Please design the sliding catch that locks a 75 g relay socket on a 35 x 1 mm rail. It must return by itself, yield when the socket is pressed on, and draw back with a 3.5 x 0.6 mm screwdriver at no more than 20 N.

Datum: y from the wall at the fixed hooks, z from the rail floor toward the mounting wall. The rail's free edge is at y 35.0; the recess ends at 35.4. The cover's track is 14.2 mm wide. Its side grooves are 17.1 wide, with lips at z 1.65, and are open below the floor to z -2. A step at y 48.6 ends the forward stroke. The floor has a slot 2 wide at x 0.4, ending at y 48.75, as an anchor. Housing stops, 3 wide at x ±6.9, face the catch at y 49.8 from z -0.1 down. Stay within z 3.5 and y 62.

Dry cabinet, -40 to +55 °C. 200,000 a year.

A separate steel spring would be one more part to fit, so catch and spring are one acetal moulding, lying flat in the mould with the spring relaxed.

The spring is a zigzag of three leaves, 0.9 x 3.4 mm, in a 12 mm window. It gives about 2.4 N/mm. A small peg on its free bar sits in the floor slot, which preloads it 0.35 mm. Lugs under the wings end the stroke at 2.1 mm, where the pull is about 2.4 x 2.45 = 6 N plus friction. The loops swell outward to 1.1 mm because bending peaks there: 6 x 5 / 0.69 = 43 MPa, before the effect of their curvature. That is near enough to acetal's yield to need a test.

The ramped nose locks behind the rail's flange, and a 30° wedge in its slot presses the flange on the floor. The wedge is 0.75 mm long because the wings can rise 0.15 mm to their lips: that would lift the low end of a 0.5 mm wedge to 0.86 + 0.15 = 1.01 mm, just clear of a 1 mm rail. At 0.75 mm the low end rises only to 0.72 + 0.15 = 0.87 mm, so it presses, with the nose 1.27 mm behind the flange. If the rail lifts 0.3 mm it meets the slot's flat part, which cannot push the nose back; 0.75 mm of the nose is then still behind the flange.

A slot 1 mm wide, between the spring and the tab, takes the screwdriver.

The part in OpenSCAD (millimetres):

```openscad
// Latch, in the whole socket's coordinates: the brief's datum lies at y -11.6, z 57.5.

$fn = 96;

WIDTH = 27;
HEIGHT = 61;
SIDE = WIDTH / 2;
WALL = 1.2;
PLAY = 0.1;
DRAFT = 0.5;  // degrees, on the frame's sides, its window and the screwdriver slot
RISE = 18.5;
SEAT_Z = 3 * RISE;
RAIL_Z = 57.5;
RAIL_FROM = -11.6;
RAIL_SEAT = 35.4;
RAIL_SLOT = 1.15;
RECESS_TO = RAIL_FROM + RAIL_SEAT;
TIP_H = 0.5;
LATCH_W = 14;
WING_W = 16.8;
WING_TOP = 59;
LATCH_Z = RAIL_Z + PLAY;
LATCH_TRAVEL = 2.1;
NOSE_REACH = 1.5;
NOSE_H = 0.4;
WEDGE_L = 0.75;  // at 0.5 its low end would clear a 1 mm rail when the wings rise
WEDGE_ANGLE = 30;
NOSE_Y = RECESS_TO - LATCH_TRAVEL;  // with the wings up against their lips, a rail of 35 x 1 lies 1.27 under the nose and holds it 0.43 off its stop
SHOULDER_Y = 37;
TAB_FROM = 41.4;
TAB_TO = 43.5;
TAB_W = 7;
TAB_ROOT_W = 10.6;
CORNER = 1;
PRY_Y = 39.8;
PRY_W = 1;
PRY_R = 2.2;
FRAME_W = 12;
FRAME_FROM = 25;
FRAME_TO = 38.3;
LEAF = 0.9;
LEAF_ROOT = 1.5;
LEAF_SLANT = 8;
BLEND_R = 0.4;
SPRING_Y = 30.9;
LOOP_X = 3.4;
LOOP_R = 1.55;
LOOP_SWELL = 0.2;
HUB_D = 2.2;  // pads for the ejector pins
BEAD_D = 1.5;
BEAD_X = 2;
BAR_W = 1.5;
BAR_TO = SPRING_Y + 4 * LOOP_R + LEAF / 2;
BAR_TOP = 60.7;
ANCHOR_D = 1.4;
ANCHOR_H = 0.9;
ANCHOR_X = -0.4;  // the edge on which the peg rocks lies on the centre line
STOP_Y = 38.2;
LUG_L = 3;

eps = 0.01;


module above(z) {
    translate([0, 0, z]) children();
}

// Turns +z down and keeps y.
module below(z) {
    translate([0, 0, z]) rotate([0, 180, 0]) children();
}

// Prism of a convex plan, which narrows as it rises.
module drafted(height) {
    hull() {
        linear_extrude(eps) children();
        above(height - eps) linear_extrude(eps)
            offset(delta = -height * tan(DRAFT)) children();
    }
}

// Cutter of a convex plan, narrowing from z = top down to z = bottom.
module sunk(top, bottom) {
    below(top) hull() {
        above(-eps) linear_extrude(eps) children();
        above(top - bottom) linear_extrude(eps)
            offset(delta = -(top - bottom) * tan(DRAFT)) children();
    }
}

// Rectangles from y0 to y1, one at each x.
module spans(width, y0, y1, xs = [0]) {
    for (x = xs)
        translate([x - width / 2, y0]) square([width, y1 - y0]);
}

// Extrudes a plan of y and z to both sides of the centre line.
module crosswise(half) {
    rotate([90, 0, 90]) linear_extrude(2 * half, center = true) children();
}

function pair(x) = [-x, x];

function reversed(points) = [for (i = [len(points) - 1 : -1 : 0]) points[i]];

function arc(centre, r, from, to, steps = 48) =
    [for (i = [0 : steps]) let (a = from + (to - from) * i / steps) centre + r * [cos(a), sin(a)]];


rows = [for (n = [0 : 2]) SPRING_Y + 2 * n * LOOP_R];

// One edge of the zigzag, at a distance from its centre line.
function zigzag_edge(x, d) = concat(
    [[0, rows[2] + d]],
    arc([x, rows[2] - LOOP_R], LOOP_R + d, 90, -90),
    arc([-x, rows[1] - LOOP_R], LOOP_R - d, 90, 270),
    arc([x, rows[0] - LOOP_R], LOOP_R + d, 90, LEAF_SLANT - 90));

function zigzag_end(x) = [x, rows[0] - LOOP_R] + LOOP_R * [sin(LEAF_SLANT), -cos(LEAF_SLANT)];

// Plan of the zigzag: three leaves in series, from the frame's front corner to a free bar.
module latch_spring() {
    // the loops swell outward, where they are bent most
    for (x = [LOOP_X + LOOP_SWELL, LOOP_X])
        polygon(concat(zigzag_edge(x, LEAF / 2), reversed(zigzag_edge(x, -LEAF / 2))));

    // the slanted leaf widens toward its root; the crotch beside it is open and round
    end = zigzag_end(LOOP_X);
    swollen_end = zigzag_end(LOOP_X + LOOP_SWELL);
    along = [-cos(LEAF_SLANT), -sin(LEAF_SLANT)];
    across = [-sin(LEAF_SLANT), cos(LEAF_SLANT)] / 2;
    root = end + along * (LOOP_X + FRAME_W / 2 + LEAF);
    offset(r = -BLEND_R) offset(delta = BLEND_R) {
        polygon([end + across * LEAF, root + across * LEAF_ROOT, root - across * LEAF_ROOT,
                 swollen_end - across * LEAF, swollen_end - along * PLAY]);
        spans(LEAF / 2, FRAME_FROM, SPRING_Y, [-FRAME_W / 2 - LEAF / 4]);
    }

    bar_l = BEAD_X + FRAME_W / 2 - LEAF / 2 - PLAY;
    translate([BEAD_X - bar_l, BAR_TO - BAR_W]) square([bar_l, BAR_W]);
    translate([0, SPRING_Y]) circle(d = HUB_D);
    for (p = [[-BEAD_X, rows[1]], end + along * (end[0] - BEAD_X)])
        translate(p) circle(d = BEAD_D);
}

// frame with shoulders and tab
module frame_body() {
    above(LATCH_Z) {
        drafted(HEIGHT - LATCH_Z) spans(LATCH_W, NOSE_Y, SHOULDER_Y + CORNER);

        shoulder = [[WING_W / 2, SHOULDER_Y], [WING_W / 2, TAB_FROM - CORNER],
                    [WING_W / 2 - CORNER, TAB_FROM]];
        drafted(HEIGHT - LATCH_Z)
            polygon(concat(shoulder, [for (p = reversed(shoulder)) [-p[0], p[1]]]));

        // the tab's flanks run on into the shoulders
        flare = (TAB_ROOT_W - TAB_W) / 2 / (TAB_TO - TAB_FROM);
        inner = TAB_ROOT_W / 2 + CORNER * flare;
        drafted(HEIGHT - LATCH_Z)
            polygon([[inner, TAB_FROM - CORNER], [TAB_W / 2, TAB_TO],
                     [-TAB_W / 2, TAB_TO], [-inner, TAB_FROM - CORNER]]);

        linear_extrude(WING_TOP - LATCH_Z) spans(WING_W, RECESS_TO, SHOULDER_Y + PLAY);
    }
}

module frame() {
    difference() {
        frame_body();

        // ramp of the nose, and the slot whose wedge presses the rail's lip on the floor
        heel = NOSE_Y + NOSE_REACH;
        z = RAIL_Z + RAIL_SLOT;
        crosswise(SIDE) {
            polygon([[NOSE_Y - eps, z + NOSE_H], [NOSE_Y, z + NOSE_H], [RECESS_TO, HEIGHT],
                     [RECESS_TO, HEIGHT + eps], [NOSE_Y - eps, HEIGHT + eps]]);
            polygon([[NOSE_Y - eps, RAIL_Z], [heel, RAIL_Z],
                     [heel, z - WEDGE_L * tan(WEDGE_ANGLE)],
                     [heel - WEDGE_L, z], [NOSE_Y - eps, z]]);
        }

        // window for the spring, and the screwdriver slot
        sunk(HEIGHT, LATCH_Z) spans(FRAME_W, FRAME_FROM, FRAME_TO);
        sunk(HEIGHT, LATCH_Z) difference() {
            translate([0, PRY_Y + PRY_W / 2]) circle(PRY_R);
            spans(TAB_W, PRY_Y - PRY_R, PRY_Y + PRY_W / 2);
        }
        sunk(HEIGHT, LATCH_Z) spans(TAB_W, PRY_Y, PRY_Y + PRY_W);
    }
}

// six-sided, ramped peg on which the bar rocks in the cover
module peg() {
    tip = RAIL_Z - ANCHOR_H;
    difference() {
        below(LATCH_Z + eps) linear_extrude(ANCHOR_H + PLAY + eps)
            translate([ANCHOR_X, BAR_TO - BAR_W / 2])
                circle(ANCHOR_D / 2 / cos(30), $fn = 6);
        crosswise(ANCHOR_D)
            polygon([[BAR_TO - BAR_W, LATCH_Z - PLAY], [BAR_TO - BAR_W, tip - eps],
                     [BAR_TO - TIP_H, tip - eps], [BAR_TO - TIP_H, tip]]);
    }
}

module latch() {
    difference() {
        union() {
            frame();
            // zigzag spring, drawn relaxed; its bar lies a step lower
            above(LATCH_Z) linear_extrude(HEIGHT - LATCH_Z) latch_spring();
        }
        step_l = BEAD_X + FRAME_W / 2 - 2 * PLAY;
        translate([BEAD_X - step_l, BAR_TO - BAR_W - PLAY, BAR_TOP])
            cube([step_l, BAR_W + 2 * PLAY, HEIGHT - BAR_TOP + eps]);
    }
    peg();
    // stop lugs under the wings
    below(LATCH_Z + eps) linear_extrude(LATCH_Z - SEAT_Z - 3 * PLAY + eps)
        spans(WALL, STOP_Y - LATCH_TRAVEL - LUG_L, STOP_Y - LATCH_TRAVEL, pair((WING_W - WALL) / 2));
}

latch();
```
